We need a cover for the front half of a mobile robot's base, 100 a year, that one person can take off without unplugging anything. From the middle of the base, its floor plate reaches 249 mm to each side and 364 mm forward, and four posts with M4 threads end 223.5 mm above the floor, at 210 mm to each side and 106 mm forward, and at 140 mm to each side and 215 mm forward. A laser scanner stands on a fixed panel 60 × 120 mm, 185 mm to the left and 195 to 315 mm forward, whose top is 226 mm above the floor; a 60 W computer lies 55 mm to the left and 290 mm forward and needs air, a matching rear cover meets this one at the middle, and ramps of 1:12 must pass below.

This is a large, thin shell in small numbers, so I vacuum-form it from ABS on a simple tool, with 2.5 mm walls. That asks for 3° of draft, a 25 mm radius along the top and large corners, here 90 mm in plan.

The skirt is 510 mm wide at its lower edge and reaches 370 mm forward, which clears the floor plate by about 2.5 mm. It ends 50 mm above the floor, enough for the ramp. At the middle it stops 0.25 mm short, half of the joint.

Its top rests on the four posts and takes one M4 screw at each. A routed window leaves 1 mm round the scanner's panel, so the skirt lifts over the scanner and no wire is fixed to it. Six slots of 7 × 50 mm above the computer let warm air out. The outside is painted.

The model, in FreeCAD:

```python
"""Skirt front.

The origin is the middle of the base at the skirt's lower edge, 50 mm above the floor; x points left, y to the rear, z up.
PILLARS, CASTERS and COMPUTER_AT count from a point CHASSIS_Y ahead of the middle, SKIRT_Z and PANEL_Z from the floor.
"""

import math

import FreeCAD as App
import Part
from FreeCAD import Vector

CLEARANCE = {2: 2.4, 2.5: 2.9, 3: 3.4, 4: 4.5, 5: 5.5, 6: 6.6}
SHELL_WALL = 2.5
DRAFT = 3
SEAM_GAP = 0.5
CHASSIS_Y, CHASSIS_HALF, SKIRT_Z, SKIRT_R = 140, (255, 370), (50, 226), 90
CASTER_AT = (185, 290)
CORNER_W = 60
PANEL_Y = (-95, 25)
PANEL_Z = SKIRT_Z[1] - SHELL_WALL
PILLARS = [(side * x, CHASSIS_Y + way * y) for way in (-1, 1) for side in (-1, 1) for x, y in ((210, 106), (140, 215))]
COMPUTER_AT = (55, -150)

X, Z = Vector(1, 0, 0), Vector(0, 0, 1)


def outline(*corners):
    """A right-angled polygon; the third number rounds that corner."""
    points = [Vector(u, v, 0) for u, v, r in corners]
    arcs = []
    for i, (u, v, r) in enumerate(corners):
        c = points[i]
        start = c + (points[i - 1] - c).normalize() * r
        end = c + (points[(i + 1) % len(points)] - c).normalize() * r
        centre = start + end - c
        arcs.append((start, centre + (c - centre).normalize() * r, end))
    edges = []
    for i, (start, middle, end) in enumerate(arcs):
        edges.append(Part.Arc(start, middle, end).toShape())
        edges.append(Part.LineSegment(end, arcs[(i + 1) % len(arcs)][0]).toShape())
    return Part.Face(Part.Wire(edges))


def pad(w, h, r, at=(0, 0)):
    u0, u1, v0, v1 = at[0] - w / 2, at[0] + w / 2, at[1] - h / 2, at[1] + h / 2
    return outline((u0, v0, r), (u1, v0, r), (u1, v1, r), (u0, v1, r))


def extrude_z(face, z0, z1):
    return face.translated(Vector(0, 0, z0)).extrude(Vector(0, 0, z1 - z0))


CASTERS = [(side * CASTER_AT[0], CHASSIS_Y + way * CASTER_AT[1]) for side in (-1, 1) for way in (-1, 1)]
LIDAR_CORNER = CASTERS[2]  # panel of a scanner front left


def panel_outline(grow=0):
    x, (near, far) = CORNER_W / 2 + grow, PANEL_Y
    return outline(
        (x, near - grow, 6 + grow),
        (x, far + grow, 20 + grow),
        (-x, far + grow, 20 + grow),
        (-x, near - grow, 6 + grow),
    )


def skirt_form(inset=0):
    """A drafted solid with a rounded top edge, up to the joint: the shape of a formed cover."""
    radius, height, edge = SKIRT_R - inset, SKIRT_Z[1] - SKIRT_Z[0] - inset, 25 - inset
    x, y = CHASSIS_HALF[0] - SKIRT_R, CHASSIS_HALF[1] - SKIRT_R
    length = y - SEAM_GAP / 2
    centre = Vector(x, -y, 0)

    # section through the side wall, from the corner's axis outwards
    a = math.radians(DRAFT)
    arc_z = height - edge
    arc_r = radius - arc_z * math.tan(a) - edge / math.cos(a)

    def at(r, z):
        return centre + Vector(r, 0, z)

    def on_arc(angle):
        return at(arc_r + edge * math.cos(angle), arc_z + edge * math.sin(angle))

    section = Part.Face(Part.Wire([
        Part.LineSegment(at(0, 0), at(radius, 0)).toShape(),
        Part.LineSegment(at(radius, 0), on_arc(a)).toShape(),
        Part.Arc(on_arc(a), on_arc((a + math.pi / 2) / 2), at(arc_r, height)).toShape(),
        Part.LineSegment(at(arc_r, height), at(0, height)).toShape(),
        Part.LineSegment(at(0, height), at(0, 0)).toShape(),
    ]))

    side = section.extrude(Vector(0, length, 0))
    corner = section.revolve(centre, Vector(0, 0, -1), 90)
    front = section.rotated(centre, Z, -90).extrude(Vector(-2 * x, 0, 0))
    middle = Part.makeBox(2 * x, length, height, Vector(-x, -y, 0))
    others = [side, corner, front, side.mirror(Vector(0, 0, 0), X), corner.mirror(Vector(0, 0, 0), X)]
    return middle.multiFuse(others).removeSplitter()


skirt = skirt_form().cut(skirt_form(SHELL_WALL))

top = SKIRT_Z[1] - SKIRT_Z[0]
cuts = [
    Part.makeCylinder(CLEARANCE[4] / 2, SHELL_WALL, Vector(x, y - CHASSIS_Y, top - SHELL_WALL))
    for x, y in PILLARS
    if y < CHASSIS_Y
]

# the panels stay on the chassis, so no wire holds a skirt
corner = App.Placement(Vector(LIDAR_CORNER[0], LIDAR_CORNER[1] - CHASSIS_Y, 0), App.Rotation(Z, 180))
panel = extrude_z(panel_outline(1), PANEL_Z - SKIRT_Z[0] - 2, SKIRT_Z[1])
cuts.append(panel.transformed(corner.toMatrix()))

for x in range(-35, 36, 14):  # vents over the computer
    vent = pad(7, 50, 3.4, (COMPUTER_AT[0] + x, COMPUTER_AT[1] - CHASSIS_Y))
    cuts.append(extrude_z(vent, PANEL_Z - SKIRT_Z[0] - 2, SKIRT_Z[1]))

result = skirt.cut(cuts).removeSplitter()
Part.show(result)
```
